This part closes one end of a golf trolley's axle tube and carries the wheel shaft; 4,000 are needed a year. Take the gearhead's front face as datum, 41 mm inside the tube's end: it has a centring boss 28 mm across and 3 mm high, and four M3 threads on a 46 mm circle. The tube's bore is 57.3 mm with a 58 mm mouth, and an M4 screw comes radially through its underside 28 mm from the datum. The 12 mm shaft runs in two 6001 bearings (28 x 8 mm), the first on the boss and the second 12 mm further out, with a 12 x 22 x 7 mm shaft seal outside them. The wheel's middle plane is 80 mm from the datum and may carry 365 N. Rain and wet grass reach the outer face, which is all that a fitter can reach once the part is in the tube.

Bearings, boss and tube must share one axis, so the housing is turned from 6061-T6. It is 57.2 mm across and 41 mm long, a sliding fit that ends level with the tube.

A single 28 mm bore, 31 mm deep, takes the gearhead's boss and both bearings. With 365 N at the wheel the outer bearing sees 365 x 73 / 20 = 1.3 kN. Beyond it the bore narrows to 22 mm for the seal, and that step also stops the outer bearing.

Against rain there is a groove for a 1.5 mm O-ring, 54.9 mm across at its floor, which squeezes the ring by 0.3 mm. The four long screws sit in counterbores 3.5 mm deep, with room for sealing washers.

The M4 thread is blind, so it opens no path to the bearings. A 3 mm pin hole in the outer face lets the fitter turn the drive until thread and tube hole meet.

CAD program (build123d, mm):

```python
"""Bearing housing."""

import math
from build123d import *

LOW = (Align.CENTER, Align.CENTER, Align.MIN)
LEAD_IN = 0.5
RING_EDGE = 0.2
AXLE_D = 60
AXLE_L = 500
AXLE_SEAT_D = 57.3
AXLE_SCREWS = (182, 237)
DRIVE_PLAY = 0.1
GEARHEAD_BOSS = 3
NOSE_D, NOSE_L = AXLE_SEAT_D - DRIVE_PLAY, 41
NOSE_PCD, NOSE_HOLE, NOSE_CBORE, NOSE_CBORE_DEEP = 46, 3.5, 6, 3.5
NOSE_PIN_R, NOSE_PIN_HOLE, NOSE_PIN_DEEP = 25.5, 3, 3  # a pin in this hole turns the drive to its screws
NOSE_TAP_DEEP = 8.5
NOSE_DRILL_DEEP = 10
NOSE_GROOVE_D = 54.9
NOSE_GROOVE_W = 2
NOSE_GROOVE_Z = 32.5
BEARING_D = 28
BEARING_W = 8
BEARING_GAP = 12
SEAL_D = 22
NOSE_STATION = AXLE_L / 2 - NOSE_L
BEARING_SPAN = 2 * BEARING_W + BEARING_GAP


def tan(angle):
    return math.tan(math.radians(angle))


def half_section(points):
    """The sketch of a round piece, from (radius, z) corners."""
    with BuildSketch(Plane.XZ) as sketch:
        with BuildLine():
            Polyline(*points, close=True)
        make_face()
    return sketch.sketch


def sleeve(outside, bore, length, edge=RING_EDGE):
    with BuildPart() as ring:
        Cylinder(outside / 2, length, align=LOW)
        Cylinder(bore / 2, length, align=LOW, mode=Mode.SUBTRACT)
        if edge:
            chamfer(ring.edges().filter_by(GeomType.CIRCLE), edge)
    return ring.part


def drilled(d, deep, point=118):
    """The room that a twist drill leaves under z = 0."""
    with BuildPart() as hole:
        revolve(half_section([(0, 1), (d / 2, 1), (d / 2, -deep), (0, -deep - d / 2 / tan(point / 2))]), Axis.Z)
    return hole.part


def tapped(d, pitch, tap_deep, drill_deep):
    """A blind tapped hole under z = 0."""
    core = round(d - pitch, 2)
    with BuildPart() as hole:
        revolve(half_section([(0, 1), (d / 2, 1), (d / 2, -tap_deep), (core / 2, -tap_deep), (core / 2, -drill_deep), (0, -drill_deep - core / 2 / tan(59))]), Axis.Z)
    return hole.part


NOSE_OUTSIDE = [(NOSE_D / 2 - 1, 0), (NOSE_D / 2, 1), (NOSE_D / 2, NOSE_L - LEAD_IN), (NOSE_D / 2 - LEAD_IN, NOSE_L)]
NOSE_INSIDE = [(BEARING_D / 2 + LEAD_IN, 0), (BEARING_D / 2, LEAD_IN), (BEARING_D / 2, GEARHEAD_BOSS + BEARING_SPAN), (SEAL_D / 2, GEARHEAD_BOSS + BEARING_SPAN),
               (SEAL_D / 2, NOSE_L - LEAD_IN), (SEAL_D / 2 + LEAD_IN, NOSE_L)]

with BuildPart() as nose:
    revolve(half_section(NOSE_OUTSIDE + NOSE_INSIDE[::-1]), Axis.Z)
    with Locations((0, 0, NOSE_GROOVE_Z)):
        add(sleeve(AXLE_D, NOSE_GROOVE_D, NOSE_GROOVE_W, 0), mode=Mode.SUBTRACT)
    with Locations((0, 0, NOSE_L)), PolarLocations(NOSE_PCD / 2, 4, 45):
        CounterBoreHole(NOSE_HOLE / 2, NOSE_CBORE / 2, NOSE_CBORE_DEEP, NOSE_L)
    with Locations((0, NOSE_PIN_R, NOSE_L)):
        add(drilled(NOSE_PIN_HOLE, NOSE_PIN_DEEP), mode=Mode.SUBTRACT)
    with Locations(Pos(0, -NOSE_D / 2, AXLE_SCREWS[1] - NOSE_STATION) * Rot(90, 0, 0)):
        add(tapped(4, 0.7, NOSE_TAP_DEEP, NOSE_DRILL_DEEP), mode=Mode.SUBTRACT)

result = nose.part
```
